A vertical tool head travels along a bridge beam whose guides lie behind a fixed cover. This part links guides and head.

Datum: beam middle, front plane y = 0, with y positive into the beam.

1. Four guide blocks have their mounting faces at y = 9, centred on x = ±43.5, z = ±29.5. Each has four M3 threads, 20 mm apart along x and 25 mm along z.
2. The cover fills z = -40 to 40 and y = -10 to 0. The beam's lips begin at z = ±47.
3. The head's flat back lies at y = -23, with M5 screws at x = ±20, z = ±47.5.
4. Head and tool weigh up to 12 kg, with the tool 170 mm ahead of the beam.
5. A belt clamp and a home flag attach to its back, at y = 9. The clamp has two M3 threads, at x = ±14, z = 12.26. The flag has two clearance holes for M3 screws, at x = -32 and -22, z = -8.5, and needs threads in this part.
6. At each end of travel a buffer, 9 mm deep about y = 5, stands 67 mm from this part's middle. In normal running the part must just not touch it, but in a power cut it runs into it.
7. Quantity: 300 a year.

The only ways out are two slots 7 mm high. I pass a neck 3.5 mm thick through each, with 2 mm to the cover and 1.5 mm to the beam's lip.

Each neck is 58 mm wide and thin for only 6 mm. In front it grows to a pad 11 mm high, which takes two M5 threads. If all 12 kg hung at the tool, the pull in a neck would be 118 × 170/87.5 = 230 N, or 1.1 MPa, and the weight bends the thin part with about 1.5 MPa more. Stiffness matters here, not strength.

Plate and arms are milled from one 6061 block. Bolted arms would add joints exactly where the head's tilt is decided. The seat for the blocks is cut first, then the pads from the other side.

The plate is 132 x 91 x 5 mm. A rib at each end thickens it to 7 mm where it meets the buffers.

The model, in build123d:

```python
"""X carriage. A plate on the four blocks, with a rib at each end for the buffers and two arms that reach round the face cover to the Z case."""

import math
from itertools import product as combinations
from build123d import *

BELT_PITCH = 3
TEETH = 24
BELT_BACK = 0.8
PITCH_R = TEETH * BELT_PITCH / (2 * math.pi)
FLAG_HOLE = 8.5
FLAG_PITCH = 10
MINI15 = dict(w=15, h=10, pitch=40, rows=(0,), m=3, grip=5.5, bw=32, bl=42.1, top=16, gap=4, across=25, along=20, deep=4)
BRIDGE_Y = 430
X_RAIL_Z = 29.5
X_BLOCK_X = 43.5
X_FLAG_X = -27
X_PLATE_L, X_PLATE_Y, X_ARM_Z, X_ARM_L, X_HEAD_Z, X_HEAD_SCREW, JAW_SCREW = 132, (4, 9), (42, 45.5), 58, 53, (20, 47.5), 14
X_RIB, X_GAP = 5, 2  # the ribs that meet the buffers, and the carriage's room to beam and face cover
HEAD_Y = 407
Y = Vector(0, 1, 0)
ADD, CUT, SIDES = Mode.ADD, Mode.SUBTRACT, (-1, 1)
PITCH = {3: 0.5, 4: 0.7, 5: 0.8, 6: 1, 8: 1.25}
CLEARANCE = {3: 3.4, 4: 4.5, 5: 5.5, 6: 6.6}
COUNTERBORE = {3: 6.2, 4: 7.6, 5: 9.5}
HOLES = []  # every hole as it is drawn, for the drilling programs


def pair(half, middle=0):
    return (middle - half, middle + half)


def grid(x, y, z):
    """All points with these coordinates; each is one number or several."""
    return [Vector(*p) for p in combinations(*[v if isinstance(v, (tuple, list)) else (v,) for v in (x, y, z)])]


def facing(point, way, across=None):
    """A place whose z axis points that way."""
    return Plane(origin=point, z_dir=way, x_dir=across).location


def slab(x, y, z, mode=ADD, r=0, along=Axis.Z):
    """A block between three pairs of coordinates, its edges along one axis rounded."""
    low, high = [Vector(*(f(v) for v in (x, y, z))) for f in (min, max)]
    block = Solid.make_box(*(high - low), Plane(origin=low))
    add(block.fillet(r, block.edges().filter_by(along)) if r else block, mode=mode)


def spun(profile):
    """The solid that a profile of (radius, z) sweeps round z."""
    return Solid.revolve(Face(Wire.make_polygon([(r, 0, z) for r, z in profile])), 360, Axis.Z)


def sink(profile, places, way, **hole):
    """Cuts a hole of that profile, (radius, depth) from its mouth, at each place."""
    tool = spun([(0, 0), *profile, *([(0, profile[-1][1])] if profile[-1][0] else [])])
    add([tool.moved(facing(p, way)) for p in places], mode=CUT)
    HOLES.extend(dict(hole, at=tuple(p), way=tuple(way)) for p in map(Vector, places))


def point(d, depth):
    return [(d / 2, depth), (0, depth + d / 2 / math.tan(math.radians(59)))]


def tapped(m, places, way, depth, blind=False, recess=None):
    """Tapped holes; a recess is (diameter, depth) at the mouth."""
    core, deep = round(m - PITCH[m], 1), depth + (round(1.5 * PITCH[m] + 0.2, 1) if blind else 0)
    mouth = [(recess[0] / 2, 0), (recess[0] / 2, recess[1]), (m / 2, recess[1])] if recess else [(m / 2, 0)]
    sink([*mouth, (m / 2, depth), *([(core / 2, depth), *point(core, deep)] if blind else [])], places, way, d=core, depth=deep, blind=blind, tap=m, thread=depth, counterbore=recess)


def cleared(m, places, way, depth, bored=0, sunk=False, below=0):
    """Clearance holes: plain, counterbored so deep, or countersunk with the head so far below the face."""
    d, cone = CLEARANCE[m], round(2.24 * m + 2 * below, 2) * sunk
    mouth = [(COUNTERBORE[m] / 2, 0), (COUNTERBORE[m] / 2, bored), (d / 2, bored)] if bored else [(cone / 2, 0), (d / 2, (cone - d) / 2)] if sunk else [(d / 2, 0)]
    sink([*mouth, (d / 2, depth)], places, way, d=d, depth=depth, blind=False, cone=cone, counterbore=bored and (COUNTERBORE[m], bored))


def block_holes(guide, middles):
    return [(m + a, c) for m in middles for a in pair(guide["along"] / 2) for c in pair(guide["across"] / 2)]


X_BLOCK_SCREWS = [Vector(a, X_PLATE_Y[0], z + c) for a, c in block_holes(MINI15, pair(X_BLOCK_X)) for z in pair(X_RAIL_Z)]
JAW_Z = PITCH_R + BELT_BACK
JAW_SCREWS = grid(pair(JAW_SCREW), X_PLATE_Y[0], JAW_Z)
X_FLAG_SCREWS = grid(pair(FLAG_PITCH / 2, X_FLAG_X), X_PLATE_Y[0], -FLAG_HOLE)

front, (near, back), (arm_in, arm_out), half = HEAD_Y - BRIDGE_Y, X_PLATE_Y, X_ARM_Z, X_PLATE_L / 2
with BuildPart() as carriage:
    slab(pair(half), X_PLATE_Y, pair(arm_out))
    for s in SIDES:
        slab((s * half, s * (half - X_RIB)), (X_GAP, near), pair(arm_out))
        slab(pair(X_ARM_L / 2), (front, near), (s * arm_in, s * arm_out))
        slab(pair(X_ARM_L / 2), (front, -X_GAP), (s * arm_in, s * X_HEAD_Z))
    cleared(3, X_BLOCK_SCREWS + JAW_SCREWS, Y, back - near)
    tapped(5, grid(pair(X_HEAD_SCREW[0]), front, pair(X_HEAD_SCREW[1])), Y, 14, blind=True)
    tapped(3, X_FLAG_SCREWS, Y, back - near)

result = carriage.part
```
